In the robot's elbow and arm-twist motors, a magnet ring has to be mounted on a thinner shaft. Design the piece between them.

The magnet ring has a 26 mm bore, a 33.8 mm outside diameter and a length of 8 mm. Call its front face zero and count backward. The shaft is 17.96 mm across from there back to the rear bearing, which begins 5.5 mm behind the ring. At the ring's front face the shaft steps up to 18.96 mm. The stator's bore is 35 mm, and its windings leave 37 mm free at both ends.

The motor gives 0.25 N m, and the joint reaches about 65 °C. The ring must run true, because only 0.6 mm of air separates it from the stator. Yearly need: 200.

With 0.6 mm of air gap, concentricity decides the process: the piece is turned from bar, with its bore and its magnet seat cut in one chucking. Aluminium 6061-T6 is light and quick to turn.

The bore is 18 mm, and the seat 25.96 mm over the ring's full 8 mm. Both joints thus have 0.04 mm of play, which is right for a bonded fit, and no press force reaches the brittle magnets. The load is small: 250 N mm on a bore of 18 × 10 mm gives 250 / (9 × 565) = 0.05 MPa in the glue.

At the rear, a collar of 29 mm, 2 mm long, gives the ring a stop. With the front end against the shaft's step, the magnets are then bonded at the right place along the stator. It leaves 3.5 mm to the rear bearing and stays well inside the windings. The edges are chamfered to lead shaft and ring in.

CAD program (CadQuery, mm):

```python
"""Small rotor sleeve. The magnet ring's front face lies at z = -30, and backward is -z."""

import cadquery as cq

SMALL = dict(stack=8)
SEAT_BACK = -10.5
ROTOR_BORE = 26
SLEEVE_BORE = 18
WINDING = 4
BRAKE_T = 14
FIT = 0.04  # play of a pilot or a bonded seat

size = SMALL
top = SEAT_BACK - BRAKE_T - 1.5 - WINDING
foot = top - size["stack"]
seat, collar = ROTOR_BORE - FIT, ROTOR_BORE + 3

sleeve = (
    cq.Workplane("XY", origin=(0, 0, foot - 2))
    .circle(collar / 2)
    .extrude(2)
    .edges("%CIRCLE")
    .chamfer(0.3)
    .faces(">Z")
    .workplane()
    .circle(seat / 2)
    .extrude(size["stack"])
    .faces(">Z")
    .edges()
    .chamfer(0.4)
    .faces(">Z")
    .workplane()
    .hole(SLEEVE_BORE)
    .edges(cq.selectors.RadiusNthSelector(0))
    .chamfer(0.3)
)

result = sleeve
```
